The outer end of a drone's arm is an open tube, 45 mm outside and 42.6 mm inside, and it needs a closure that also lets a position lamp shine out. The lamp is a round circuit board, 35 mm across and 1.6 mm thick, with two 2.4 mm holes 25 mm apart; its lit face lies 3 mm inside the tube's end. Expect rain, sun, grit in the rotor wash and knocks against trees. The lamp must stay replaceable, and 800 closures are needed a year.

It has to be clear and take knocks, which points to polycarbonate, injection moulded with a smoked tint. The grade must be UV-stabilised, as plain polycarbonate yellows and turns brittle in the sun. The lens is 44 mm across, stands 7 mm proud and is 2.2 mm thick. Its rim lands on the tube's end, and a 10 mm skirt goes inside. The skirt is 42.4 mm across, which leaves 0.1 mm all round for silicone: that seals, yet the cap can be prised out.

Two bosses carry the board at its 25 mm spacing, with 1.8 mm holes for 2.2 mm tapping screws, so lamp and cap come out as one. The holes stop 2.5 mm short of the outer face, and no water gets in there. Skirt, bosses and holes all have draft along the tube's axis, so a plain two-part mould does it.

The part in CadQuery (millimetres):

```python
"""Lamp cap."""

import math
import cadquery as cq

TUBE_D, TUBE_WALL = 45, 1.2
GLUE = 0.1                          # bond line
LAMP_D, LAMP_H, LAMP_SKIRT = 44, 7, 10
LAMP_BOARD_Z = -3
LAMP_SCREW_X = 12.5


def tan(degrees):
    return math.tan(math.radians(degrees))


def cone(d, height, draft, place):
    """A boss or pin that is d across at its place, and narrows by its draft toward height."""
    tip = d / 2 - height * tan(draft)
    return cq.Solid.makeCone(d / 2, tip, height, cq.Vector(*place), cq.Vector(0, 0, 1))


def rim(radius):
    """Picks the circular edges of one radius."""
    return lambda edge: edge.geomType() == "CIRCLE" and abs(edge.radius() - radius) < 1e-3


def make_lamp_cap():
    """Smoked lens that closes the tube's end; z = 0 is that end. It is set in silicone, and can be prised out."""
    r, skirt = LAMP_D / 2, TUBE_D / 2 - TUBE_WALL - GLUE
    cap = (
        cq.Workplane("XZ")
        .polyline([(0, LAMP_H), (r - 4.5, LAMP_H), (r - 4, LAMP_H - 0.8), (r - 0.2, LAMP_H - 1.2), (r, 0), (skirt, 0), (skirt - 0.1, -LAMP_SKIRT),
                   (skirt - 1.7, -LAMP_SKIRT), (skirt - 2, LAMP_H - 3), (r - 5.5, LAMP_H - 2.2), (0, LAMP_H - 2.2)])
        .close()
        .revolve(360, (0, 0), (0, 1))
    )
    cap = cap.edges().filter(rim(r - 0.2)).fillet(2.5)
    cap = cap.edges().filter(rim(skirt - 2)).fillet(1)
    for x in (-LAMP_SCREW_X, LAMP_SCREW_X):
        place = (x, 0, LAMP_BOARD_Z)
        cap = cap.union(cq.Workplane(obj=cone(4.6, 8.5, -1, place)))
        cap = cap.cut(cq.Workplane(obj=cone(1.8, 7.5, 0.6, place)))
    return cap


result = make_lamp_cap()
```
